A drone's camera cradle is screwed to the lower ends of two square carbon tubes, 18 mm outside with a 1 mm wall, and each thin-walled end needs something that the screws can hold in. From the centre of the tube's end, the cradle's 1.5 mm sheet has two holes for M3 x 8 screws, 4.2 mm to either side; it is taken off now and then for another camera. A hard landing pulls the sheet down with 80 N, 47 mm to one side of that centre and in line with the holes, and 200 pieces are required each year.

The threads will be used again and again, so they belong in metal, bonded into the tube. The plug is a 6061 block 15.8 mm square, which leaves 0.1 mm on each side for adhesive in the 16 mm bore.

It is 10 mm long, which gives about 580 mm² of bond below the chamfer. The off-centre load pries at the nearer screw about the tube's far edge: 80 N x 56 / 13.2 = 340 N, or on average only 0.6 MPa in the bond. The screws reach 6.5 mm past the sheet, and the two M3 threads run right through, so they can't bottom.

The long edges have 1 mm radii, and one end is chamfered by 0.5 mm. The part is milled from bar and needs no tooling of its own.

The model, in CadQuery:

```python
"""End plug."""

import cadquery as cq

BOND = 0.2
UPRIGHT = 18
UPRIGHT_WALL = 1
YOKE_PLUG = UPRIGHT - 2 * UPRIGHT_WALL - BOND
END_PLUG_L = 10
END_SCREWS = (-4.2, 4.2)

plug = (
    cq.Workplane("XY")
    .rect(YOKE_PLUG, YOKE_PLUG)
    .extrude(END_PLUG_L)
    .edges("|Z")
    .fillet(1)
    .faces(">Z")
    .edges()
    .chamfer(0.5)
    .faces(">Z")
    .workplane(origin=(0, 0, END_PLUG_L))
    .pushPoints([(0, y) for y in END_SCREWS])
    .hole(3)
)

result = plug
```
